The carriage plate of a robot track has a hand hole that must be closed in service. Datum: the middle of the hole, x along the track, y across it.

- Hole: 100 mm in x, 170 mm in y.
- M6 threads in the plate, 12 mm deep, at (−4, 177), (−75, −49), (8, −110) and (195, 177).
- A round post of 130 mm diameter stands at (140, −75).
- A hose fitting, 10 mm across, stands at (−56, 165); its hose leaves toward −x.
- The same hose turns back just past the plate's edge and runs along y = 201.
- The plate's edges are at x = −105 and y = 220.
- Somebody may step on it: 1 kN over the hole.
- Swarf must not fall through. It is taken off by hand for service.
- One per robot, 400 a year.

A flat sheet lying on the plate is enough, so the cover is laser-cut from S235 and drawn round its neighbours.

Thickness follows from the boot. 1 kN in the middle of the 100 mm span gives 25 N m. Over a strip 100 mm wide, 3 mm of steel sees 167 MPa, below its yield.

The outline reaches all four threads and overlaps the hole by at least 19 mm, so swarf stays on top. One corner is stepped in to pass the post with 6 to 7 mm to spare. Another is cut back at x = −37 and y = 137, which frees the hose fitting. The long edge stops at y = 193, short of the fitting's hose.

Holes of 7 mm for M6 let the sheet drop on without fiddling. Corners are rounded, and both faces' edges are broken 0.4 mm because the cover is lifted by hand.

The part in OpenSCAD (millimetres):

```openscad
// Hatch cover. Its underside is at z = 0; the middle of the plate's hole, the brief's datum, is at x = -525, y = 235.

$fn = 96;

eps = 0.01;
EDGE_BREAK = 0.4;  // on the cut edges that a hand meets

HATCH_SHEET = 3;
HATCH_SCREWS = [[-529, 412], [-600, 186], [-517, 125], [-330, 412]];
HATCH_SCREW_HOLE = 7;
// two overlapping rectangles, each from its low corner to its high corner
HATCH_COVER = [[[-622, 108], [-456, 372]], [[-562, 232], [-310, 428]]];
CORNER = 6;
LARGE_CORNER = 20;  // at the low corner of the first rectangle

// A disc with both rims chamfered.
module disc(r) {
    cylinder(r = r - EDGE_BREAK, h = HATCH_SHEET);
    translate([0, 0, EDGE_BREAK])
        cylinder(r = r, h = HATCH_SHEET - 2 * EDGE_BREAK);
}

// A rounded rectangle with chamfered edges; low_r rounds its low corner.
module plate(low, high, low_r = CORNER) {
    hull() {
        translate([low[0] + low_r, low[1] + low_r, 0]) disc(low_r);
        translate([high[0] - CORNER, low[1] + CORNER, 0]) disc(CORNER);
        translate([high[0] - CORNER, high[1] - CORNER, 0]) disc(CORNER);
        translate([low[0] + CORNER, high[1] - CORNER, 0]) disc(CORNER);
    }
}

// Fills an inner corner that opens toward +x and +y, with its edges chamfered.
module inner_corner() {
    difference() {
        translate([-1, -1, 0])
            cube([CORNER + 1, CORNER + 1, HATCH_SHEET]);
        translate([CORNER, CORNER, 0]) {
            translate([0, 0, -1])
                cylinder(r = CORNER, h = HATCH_SHEET + 2);
            translate([0, 0, -eps])
                cylinder(r1 = CORNER + EDGE_BREAK + eps, r2 = CORNER, h = EDGE_BREAK + eps);
            translate([0, 0, HATCH_SHEET - EDGE_BREAK])
                cylinder(r1 = CORNER, r2 = CORNER + EDGE_BREAK + eps, h = EDGE_BREAK + eps);
        }
    }
}

difference() {
    union() {
        plate(HATCH_COVER[0][0], HATCH_COVER[0][1], LARGE_CORNER);
        plate(HATCH_COVER[1][0], HATCH_COVER[1][1]);
        translate([HATCH_COVER[0][1][0], HATCH_COVER[1][0][1], 0])
            rotate([0, 0, -90]) inner_corner();
        translate([HATCH_COVER[1][0][0], HATCH_COVER[0][1][1], 0])
            rotate([0, 0, 90]) inner_corner();
    }
    for (p = HATCH_SCREWS)
        translate([p[0], p[1], -1])
            cylinder(d = HATCH_SCREW_HOLE, h = HATCH_SHEET + 2);
}
```
